- Centres the round bottoms of 24 test tubes under 24 fixed outlets.
- Datum: centre of the plate, x along, y across.
- Outlets: two rows at y = ±21, twelve in each, 19.5 apart and symmetrical about x = 0.
- Tubes: 12, 13 or 16 mm in diameter. A full set weighs about 4 N, or 6 N at 16 mm.
- Three 10 mm posts pass through at (-97.5, -8), (0, 8) and (97.5, -8). The plate slides along them by hand.
- It lies either on a flat plate or on three 14 mm clips round the posts.
- The chamber is 240 × 76 inside. A fitting 17 wide, centred on y = 0, stands 10 proud of the wall at x = +120, and the plate must pass it.
- Water, methanol, acetonitrile and ethanol drip on it.
- 500 a year.

One seat has to centre three tube sizes, so each is a cone rather than a fitted pocket. At 120° a 16 mm tube touches on an 8 mm circle and a 12 mm tube on a 6 mm one. A 9 mm dimple takes both and is only 2.6 mm deep.

That leaves 2.4 mm under each dimple in 5 mm PP sheet, which stands the solvents and is dimpled, drilled and routed in one job.

The outline is 238 × 74 mm, 1 mm clear of the walls all round, with a notch 24 × 11 mm for the fitting. Post holes of 10.4 mm slide easily.

The clips support only a narrow strip along the middle. With one row full and the other empty, the weight sits about 15 mm off centre, at the edge of that strip. The plate may then tip until its holes bind on the posts, so both rows should be filled evenly.

CAD program (CadQuery, mm):

```python
"""Dimple plate."""

from math import radians, tan
import cadquery as cq

PORT_COUNT, PITCH, ROW_Y = 12, 19.5, 21
PLATE_L = 238
PLATE_W = 74
PLATE_R = 3
DIMPLE_T = 5
DIMPLE_D, DIMPLE_ANGLE = 9, 120
NOTCH_W, NOTCH_DEPTH, NOTCH_R = 24, 11, 6  # passes the fitting on the chamber's wall and keys the plate
POST_HOLE = 10.4
POST_Y = 8
PORTS = [((i - (PORT_COUNT - 1) / 2) * PITCH, y) for y in (-ROW_Y, ROW_Y) for i in range(PORT_COUNT)]
POST_X = (PORT_COUNT / 2 - 1) * PITCH  # between the last two tubes
POSTS = [(-POST_X, -POST_Y), (0, POST_Y), (POST_X, -POST_Y)]
DIMPLE_DEPTH = DIMPLE_D / 2 / tan(radians(DIMPLE_ANGLE / 2))


def rack_plate(thickness):
    """Outline of the plate, notched to pass the fitting on the chamber's wall."""
    notch = (
        cq.Workplane("XY", origin=(PLATE_L / 2, 0, 0))
        .rect(2 * NOTCH_DEPTH, NOTCH_W)
        .extrude(thickness)
        .edges("|Z")
        .fillet(NOTCH_R)
    )
    return (
        cq.Workplane("XY")
        .rect(PLATE_L, PLATE_W)
        .extrude(thickness)
        .edges("|Z")
        .fillet(PLATE_R)
        .cut(notch)
    )


dimple = cq.Solid.makeCone(0, DIMPLE_D / 2, DIMPLE_DEPTH, pnt=cq.Vector(0, 0, DIMPLE_T - DIMPLE_DEPTH))
dimples = cq.Workplane("XY").pushPoints(PORTS).eachpoint(lambda loc: dimple.moved(loc))
post_holes = cq.Workplane("XY").pushPoints(POSTS).circle(POST_HOLE / 2).extrude(DIMPLE_T)

result = rack_plate(DIMPLE_T).cut(post_holes).cut(dimples)
```
